- Datum: the axis of a 30 mm steel hub on a robot joint's motor shaft. The hub has one flat, 14.2 mm from the axis.
- Job: passes a disc spring's force to the friction lining of a slipping brake, and keeps the lining's drag off the spring.
- On one side: the lining, 30.3 mm bore and 42 mm outside, dry. When the brake slips, it drags with up to 1 N m.
- On the other side: the spring, 46.5 mm outside. Its outer edge presses with 140 N.
- It must slide freely along the hub as the lining wears.
- The near side of a fixed rod lies 28.3 mm from the axis.
- Oil or rust on the lining's face would change the brake's torque.
- 9,000 needed a year.

The washer must slide along the hub but not turn on it. A D-shaped bore does both: 30.3 mm round, with a flat 14.35 mm from the axis, which leaves 0.15 mm to the hub's flat. At 1 N m the flat's end, 4.8 mm off its middle, bears about 210 N.

The spring presses outside the lining's edge, so the disc reaches 47 mm across, just past the spring. This tips the ring into a slight cone, which stresses its bore most. Once the lining has bedded in, its push centres 18.1 mm from the axis, 5.2 mm inside the spring's edge, so the moment is 140 × 5.2 / (2π) = 116 N mm per radian. At a thickness of 0.8 mm the bore then sees 6 × 116 / (0.8² × 15.15 × ln(23.5 / 15.15)), about 163 MPa. 304 stainless yields at about 210 MPa, so 0.8 mm holds, but with no room to go thinner.

The friction face can be neither oiled nor painted, so I use 304 stainless. Laser cutting gives bore and outside in one go, and tumbling takes off the burr that would score the lining.

The model, in build123d:

```python
"""Large thrust washer."""

import math
from dataclasses import dataclass
from build123d import *

@dataclass
class Size:
    """One size of joint module. Its z runs from the output face to the cap, and its port looks along +x."""
    name: str
    r: float  # barrel and port
    axis_z: float  # the port's axis
    port_x: float  # the port's face
    rim_z: float  # the slanted rim, on the axis
    rim_slant: float
    cap_z: float  # the crown, on the axis
    cap_slant: float
    cap_taper: float
    cap_crown: float
    cap_screws: dict  # angle: length
    wall: float
    screw: int  # thread of the gear, flange and port screws
    bolt_r: float
    bolt_angles: tuple  # hexagon screws in keyholes
    port_angles: tuple
    twist: float  # from a keyhole's eye to its end
    dowel: tuple  # diameter, length
    dowel_angles: tuple
    pilot_r: float
    flange_t: float
    band_z: float  # upper edge of the flat ring
    gear_r: float
    gear_z: float  # face of the circular spline
    gear_length: float
    gear_bolt_r: float
    gear_bolts: int
    gear_screw: int
    race_t: float
    brim_t: float
    mesh_r: float
    spline_r: float
    spline_t: float
    spline_bolt_r: float
    spline_bolts: int
    spline_screw: int
    adapter_t: float
    stator_r: float
    stator_length: float
    stack: float
    rotor_r: float
    rotor_seat_r: float
    cam_seat_r: float
    shaft_seal: tuple  # bore, outside, width
    front_seal: tuple
    motor_bearing: tuple
    axle_bearing: tuple
    axle_r: float
    axle_bore_r: float
    hub_r: float  # the brake star's seat
    disc_spring: tuple  # bore, outside, thickness, free height
    star_r: float  # the star's ring and its linings
    circlip: tuple  # DIN 471: groove diameter, thickness
    cord: float  # the brim's O-ring
    pin_r: float  # the brake pin's distance from the axis
    plate_r: float
    post_r: float
    post_d: float
    board_r: float
    pitch: float  # of the power and motor plugs
    plug_length: float
    motor_y: float  # the motor plug's place
    lead_window: tuple  # in the bulkhead: radius, length, width
    clamp_w: float
    wire: float

    def __post_init__(self):
        self.cap_screw_r = self.r - 4.5
        self.inside_r = self.r - self.wall
        self.nose_r = self.r - BAND_GROOVE
        self.nose_z = self.flange_t + SPANNER_GAP  # the housing's end
        self.flange_r = self.nose_r - SLIDE_LIP_T - 0.1
        self.seal_r = self.gear_r + SEAL_SHOULDER
        self.seal_end = self.band_z + OUTPUT_SEAL_W
        self.brim_z = self.gear_z + self.gear_length
        self.race_z = self.brim_z - self.brim_t - self.race_t
        self.shoulder_z = self.brim_z + self.adapter_t
        self.gear_thread = self.race_z + self.gear_screw - self.shoulder_z + THREAD_SPARE
        self.spline_thread_end = WEB_Z + self.spline_screw + THREAD_SPARE
        self.moat_z = self.shoulder_z + self.gear_thread + self.screw
        self.pot_r = self.stator_r + self.wall
        self.stator_z = self.shoulder_z + 1.5
        self.stack_z = self.stator_z + (self.stator_length - self.stack) / 2
        self.stack_end = self.stack_z + self.stack
        self.bulkhead_z = self.stator_z + self.stator_length + 1.5
        self.deck_z = self.bulkhead_z + BULKHEAD_T
        self.front_z = self.gear_z - self.motor_bearing[2]
        self.front_seal_z = self.front_z - RUNNING_GAP - self.front_seal[2]
        self.washer_z = self.bulkhead_z + self.motor_bearing[2]
        self.boss_r = self.disc_r = self.star_r + 1
        self.boss_z = self.washer_z + 2.5
        self.collar_z = self.boss_z + 1.5  # top of the brake hub's collar and of the brake pin's bush
        self.star_z = self.collar_z + LINING_T
        self.thrust_z = self.star_z + STAR_T + LINING_T
        self.hub_bore_r = self.motor_bearing[0] / 2 - 0.5
        self.clip_z = self.thrust_z + THRUST_T + self.disc_spring[2] + FITTED_CONE
        self.disc_z = self.star_z + 6.2
        self.solenoid_r = self.pin_r + ROD_OFFSET
        self.plate_z = self.disc_z + DISC_T + READER_GAP + READER_H
        self.shaft_end = self.plate_z - RUNNING_GAP
        self.board_z = self.plate_z + PLATE_T + BOARD_SEAT
        self.board_top = self.board_z + BOARD_T
        self.board_screw_r = self.plate_r - BOARD_SEAT_D / 2 - LEAD
        self.axle_end = self.board_top + MAGNET_H
        self.magnet_r = self.axle_bearing[0] / 2 + SET_SCREW_L  # board and plate lift off over it
        self.lane = 1.3 * self.wire  # from wire to wire
        self.bend = BEND * self.wire
        self.motor_lead = self.wire - 0.4
        self.drop_x = (self.pot_r + self.inside_r) / 2 - 0.25  # where wires pass the board
        self.motor_angle = math.degrees(math.asin(self.motor_y / self.drop_x))


LEAD = 0.5  # lead-in chamfer
RUNNING_GAP = 0.5
THREAD_SPARE = 1.5
WEB_Z = -1
BULKHEAD_T = 4.5
SPANNER_GAP = 4.7  # between flange and housing, for the washer and an open spanner 4 thick
OUTPUT_SEAL_W = 8
SEAL_SHOULDER = 1
STAR_T = 1.5
LINING_T = 0.5
THRUST_T = 0.8
HUB_FLAT = 0.8
FITTED_CONE = 0.3
DISC_T = 1
READER_GAP = 0.8
READER_H = 2.5
MAGNET_H = 3
SET_SCREW_L = 2.5
PLATE_T = 6
BOARD_T = 1.6
BOARD_SEAT = 0.5
BOARD_SEAT_D = 6
ROD_OFFSET = 1.6
BEND = 3.1
BAND_GROOVE = 0.8
SLIDE_LIP_T = 0.6
LARGE = Size(
    "Large", r=58, axis_z=66.85, port_x=69, rim_z=103.5, rim_slant=22,
    cap_z=130, cap_slant=8, cap_taper=2.8, cap_crown=3, cap_screws={45: 16, 135: 35, 225: 35, 315: 16},
    wall=3.5, screw=4, bolt_r=51, bolt_angles=tuple(a for a in range(0, 360, 30) if a % 180),
    port_angles=tuple(range(0, 360, 30)), twist=10, dowel=(5, 10), dowel_angles=(15, 195), pilot_r=45, flange_t=3, band_z=8.5,
    gear_r=55, gear_z=15, gear_length=34, gear_bolt_r=51, gear_bolts=12, gear_screw=35, race_t=16, brim_t=3,
    mesh_r=32, spline_r=42.5, spline_t=12, spline_bolt_r=38.5, spline_bolts=16, spline_screw=35, adapter_t=4,
    stator_r=42.5, stator_length=23, stack=17, rotor_r=30, rotor_seat_r=16, cam_seat_r=14,
    shaft_seal=(30, 37, 4), front_seal=(24, 32, 4), motor_bearing=(25, 37, 7), axle_bearing=(17, 26, 5), axle_r=10, axle_bore_r=7,
    hub_r=15, disc_spring=(30.5, 46.5, 0.6, 1.5), star_r=21, circlip=(28.6, 1.5),
    cord=1.5, pin_r=27.5, plate_r=44, post_r=37, post_d=12, board_r=46,
    pitch=5, plug_length=20, motor_y=-22.5, lead_window=(35, 22, 10), clamp_w=27, wire=2.2)
ON_FLOOR = (Align.CENTER, Align.CENTER, Align.MIN)


def star_bore_r(m):
    return m.hub_r + 0.15


def thrust_washer_r(m):
    return m.disc_spring[1] / 2 + 0.25


m = LARGE

with BuildSketch() as bore:
    Circle(star_bore_r(m))
    split(bisect_by=Plane.YZ.offset(star_bore_r(m) - HUB_FLAT), keep=Keep.BOTTOM)
with BuildPart() as piece:
    Cylinder(thrust_washer_r(m), THRUST_T, align=ON_FLOOR)
    extrude(bore.sketch, THRUST_T, mode=Mode.SUBTRACT)

result = piece.part
```
